This shaft carries the undriven end of a graft cage and brings 20 mL/min of medium into it, with little volume held on the way. Distances are from the cage hub's end face, outward positive. Inward, the hub has a hexagon socket of 19 mm, 10 mm deep, then a round sealing bore of 16.8 mm to 17 mm depth. Outward come a lip seal at 42.7 mm for a 24.5 mm ground track, a fixed ring of 25.04 mm bore at 58 to 61 mm, and 25 mm bearing rings at 78 and 118 mm. A 4 mm dog screw at 92.7 mm drives the first ring, and two M6 grub screws at 132.8 mm lock the second. The outer end takes a G1/4 fitting 12 mm long. The shaft must draw back out of the hub, stand 37 °C medium and 121 °C steam, and survive 1.9 N·m if it jams; five a year.

Steam and a deep bore point to PPSU, which stands 121 °C and drills easily. The shaft is 155.5 mm long. It is drilled from both ends, 11.4 mm for the first 91 mm from the nose and 11.8 mm from outside, then turned between collet and centre. A thick silicone tube fills the bore and keeps the held volume small.

Everything that passes the bearings stays under 25 mm: the journal is 24.92 mm, the neck 24.3 mm, and a 24 mm seat takes a ground steel sleeve for the lip.

The nose is a hexagon of 18.6 mm with a long lead-in, so it finds the socket by feel. At 1.9 N·m it sees about 1.8 MPa in torsion. An O-ring on the tip seals in the round bore.

The dog screw runs in a keyway that stops the shaft after 17.5 mm, 1 mm more than the tip's length. The grub screws bear in a groove of 23.6 mm, so their burrs stay below the journal.

The model, in OpenSCAD:

```openscad
// Idle shaft.

$fn = 96;
eps = 0.01;

PILLOW_X = 187;
FLANGE_MID = 16;
RING_LONG = 19.8;
GRUB_AT = RING_LONG - 5;
RETAINER_T = 0.91;
BLOCK_L = 260;
PILOT_DEEP = 13;
SEAL_W = 7;
SEAL_DEEP = PILOT_DEEP + 7.3;
LIP_AT = 5;
SEAL_X = BLOCK_L / 2 - SEAL_DEEP + SEAL_W;  // the seal's dry side
PIPE_D = 13.16;
PIPE_DRILL = 11.8;
PIPE_TAP = 16;
PIPE_RECESS = 17;
FLANGE_X = BLOCK_L / 2 + RETAINER_T;
DISC_X = 38;
HUB_L = 31;
HUB_X = DISC_X + HUB_L;
HEX_CORNER = 2.5;

// hexagon socket for a shaft's nose; the free O-ring passes its flats 0.8 clear, into the round bore behind
SOCKET_AF = 19;
SOCKET_DEEP = 10;
GLAND_D = 16.8;
GLAND_DEEP = 17;
RING_DEEP = 1.2;

// the journal still slides in its rings at 37 C and soaked, when it has grown by 0.045
SHAFT_D = 24.92;
WET_D = 23.8;
TRACK_D = 24;
SLEEVE_L = 11;
SLEEVE_X = SEAL_X - LIP_AT - SLEEVE_L / 2;

// behind the sleeve; it runs clear of the fixed ring of 25.04 bore
NECK_D = 24.3;
NECK_X = 130.5;

// the liner's bore is drilled from both ends, 8 diameters deep from the nose and 5.5 from outside
NOSE_BORE = 11.4;
NOSE_BORE_DEEP = 91;
BORE_OVERLAP = 0.8;

// hexagon and its turned blank; the play lets the cage tilt by 1 degree on each nose
NOSE_AF = SOCKET_AF - 0.4;
NOSE_D = 21;
NOSE_L = SOCKET_DEEP - 0.3;
NOSE_LEAD = 1.7;
TIP_D = GLAND_D - 0.15;
TIP_L = GLAND_DEEP - 0.5;
GROOVE_D = GLAND_D - 2 * RING_DEEP;
GROOVE_W = 2;
GROOVE_AT = 13.5;
LOCK_X = PILLOW_X + GRUB_AT;
LOCK_D = 23.6;
LOCK_W = 8;
DOG_X = FLANGE_X + FLANGE_MID + GRUB_AT;
KEYWAY_W = 4.763;
KEYWAY_FLOOR = 9.7;
STROKE = TIP_L + 1;
IDLE_END = 208;

// An outside groove, by its floor's diameter.
module groove(floor_d, width, z) {
    rotate_extrude()
        translate([floor_d / 2, z - width / 2])
            square([floor_d / 2, width]);
}

// A hexagon with round corners, as an end mill leaves it.
module drive_hexagon(across_flats) {
    offset(r = HEX_CORNER)
        offset(delta = -HEX_CORNER)
            circle(r = across_flats / 2 / cos(30), $fn = 6);
}

// A bore from z down to its depth, open at the top.
module bore_down(d, depth, z) {
    translate([0, 0, z - depth])
        cylinder(d = d, h = depth + eps);
}

TRACK_AT = SLEEVE_X - HUB_X;
TRACK_END = SLEEVE_X - HUB_X + SLEEVE_L + 0.5;
NECK_AT = NECK_X - HUB_X;
NOSE_PROFILE = [
    [TIP_D / 2 - 0.7, -TIP_L],
    [TIP_D / 2, 1.5 - TIP_L],
    [TIP_D / 2, -NOSE_L],
    [NOSE_D / 2 - NOSE_LEAD, -NOSE_L],
    [NOSE_D / 2, NOSE_LEAD - NOSE_L],
    [NOSE_D / 2, 0],
    [WET_D / 2 - 0.6, 0],
    [WET_D / 2, 2],
    [WET_D / 2, TRACK_AT - 1],
    [TRACK_D / 2, TRACK_AT],
    [TRACK_D / 2, TRACK_END],
    [NECK_D / 2, TRACK_END + 0.5],
    [NECK_D / 2, NECK_AT],
    [SHAFT_D / 2, NECK_AT + 2]
];
IDLE_L = IDLE_END - HUB_X;
IDLE_TAIL = [[SHAFT_D / 2, IDLE_L - 0.8], [SHAFT_D / 2 - 0.8, IDLE_L]];
LOCK_AT = LOCK_X - HUB_X;
DOG_AT = DOG_X - HUB_X;
CENTRE_D = NOSE_BORE + 1.2;  // 60 degree centre in the tip, which also leads the liner in

module hollow_shaft(tail) {
    end = tail[len(tail) - 1][1];
    difference() {
        rotate_extrude()
            polygon(concat([[0, -TIP_L]], NOSE_PROFILE, tail, [[0, end]]));

        groove(GROOVE_D, GROOVE_W, -GROOVE_AT);
        groove(LOCK_D, LOCK_W, LOCK_AT);

        // nose bore and centre
        translate([0, 0, -TIP_L - eps]) {
            cylinder(d = NOSE_BORE, h = NOSE_BORE_DEEP + eps);
            cylinder(r1 = CENTRE_D / 2 + eps * tan(30), r2 = 0, h = CENTRE_D * cos(30) + eps);
        }

        // pipe thread and bore from outside
        bore_down(PIPE_RECESS, RING_DEEP, end);
        bore_down(PIPE_D, PIPE_TAP, end);
        bore_down(PIPE_DRILL, TIP_L + end - NOSE_BORE_DEEP + BORE_OVERLAP, end);

        // keyway
        hull()
            for (z = [DOG_AT - STROKE, DOG_AT])
                translate([KEYWAY_FLOOR, 0, z])
                    rotate([0, 90, 0])
                        cylinder(d = KEYWAY_W, h = SHAFT_D);

        // flats of the nose
        mirror([0, 0, 1])
            linear_extrude(NOSE_L)
                difference() {
                    circle(SHAFT_D);
                    drive_hexagon(NOSE_AF);
                }
    }
}

hollow_shaft(IDLE_TAIL);
```
